The tilting camera housing of a toy quadcopter needs a rear closure that also presses the camera forward into place and ends the downward tilt at 35°. From the tilt axis with the camera level, in mm, the housing's rear rim lies 3.5 behind, 11.6 across outside and 9.6 inside, the inside being straight for 1.2; the camera's flat rear face is 1.7 behind, and its flexible strip, 6 wide, leaves upward through a 6.4 notch in the rim. A flat deck 6.05 above the axis, solid from 4.8 behind it rearward, is there to stop the tilt, and up to 4.3 on either side of the middle the space is free to 10.5 behind, outside that only to 6.2; 200,000 a year are wanted, and only a hand's push loads them.

Two faces can't both seat at once, so the camera gets the contact and the rim gets the glue. A central post, 2.0 across and 2.0 long, touches the camera's back and leaves the cap 0.2 short of the rim; glue fills that gap.

The cap is an ABS moulding, 11.6 across and 1.0 thick, to match the housing. A spigot of 9.4 centres it in the 9.6 bore and is cut away 6.4 wide at the top for the strip.

A lug 1.5 thick and 6.0 wide ends the tilt. The centre of its rounded end lies 8.0 from the axis and 0.9 above it. At 35° it has risen to 5.3, and with its radius of 0.75 it touches the deck at 6.05. That happens 6.0 behind the axis, where the deck is solid. The lug fits between the 4.3 limits, and moulding it on the cap saves a separate stop.

CAD program (CadQuery, mm):

```python
"""Camera back. The origin is on the tilt axis; z points forward, the way the camera looks, and y toward the floor.
DECK_Z, BAY_TOP_Z and CAMERA_Z are heights above the floor."""

import math
import cadquery as cq

WALL, THIN = 1.0, 0.95
DRAFT = 1.0
DECK_Z = 16.0
BAY_TOP_Z = DECK_Z - THIN
GLUE_GAP = 0.2
CAMERA_Z = 9.0
TILT = 35
BARREL_D = 11.6
BARREL_REAR = -3.5
HOLDER_Y = -1.7
SPIGOT_L = 1.2
STRIP_W = 6.4
BACK_Y = BARREL_REAR - GLUE_GAP  # the back seats on the module, and glue fills the rim
TILT_LUG_R = 8.0
TILT_LUG_T = 1.5
TILT_LUG_W = 6.0


def lean(height, degrees=DRAFT):
    return height * math.tan(math.radians(degrees))


def polar(r, degrees):
    return r * math.cos(math.radians(degrees)), r * math.sin(math.radians(degrees))


BORE_R = BARREL_D / 2 - WALL

touch = math.degrees(math.asin((BAY_TOP_Z - CAMERA_Z - TILT_LUG_T / 2) / TILT_LUG_R))
back, up = polar(TILT_LUG_R, touch - TILT)

cap = (
    cq.Workplane("XZ")
    .moveTo(0, BACK_Y - WALL)
    .lineTo(BARREL_D / 2 - lean(WALL), BACK_Y - WALL)
    .lineTo(BARREL_D / 2, BACK_Y)
    .lineTo(WALL, BACK_Y)
    .lineTo(WALL - lean(HOLDER_Y - BACK_Y), HOLDER_Y)  # holds the module forward
    .lineTo(0, HOLDER_Y)
    .close()
    .revolve(360, (0, 0, 0), (0, 1, 0))
    .faces("<Z")
    .edges()
    .fillet(0.5)
)

# spigot, open for the camera's strip
spigot = (
    cq.Workplane("XY", origin=(0, 0, BACK_Y))
    .circle(BORE_R - GLUE_GAP / 2)
    .circle(BORE_R - GLUE_GAP / 2 - WALL)
    .extrude(SPIGOT_L + GLUE_GAP)
)
strip = cq.Workplane("XY", origin=(0, -BARREL_D, BACK_Y)).box(
    STRIP_W, BARREL_D, SPIGOT_L + GLUE_GAP, centered=(True, False, False)
)

# lug that ends the tilt
lug = (
    cq.Workplane("YZ")
    .moveTo(-up - TILT_LUG_T / 2, BACK_Y - WALL / 2)
    .lineTo(-up - TILT_LUG_T / 2, -back)
    .threePointArc((-up, -back - TILT_LUG_T / 2), (-up + TILT_LUG_T / 2, -back))
    .lineTo(-up + TILT_LUG_T / 2, BACK_Y - WALL / 2)
    .close()
    .extrude(TILT_LUG_W / 2, both=True)
)

result = cap.union(spigot.cut(strip)).union(lug)
```
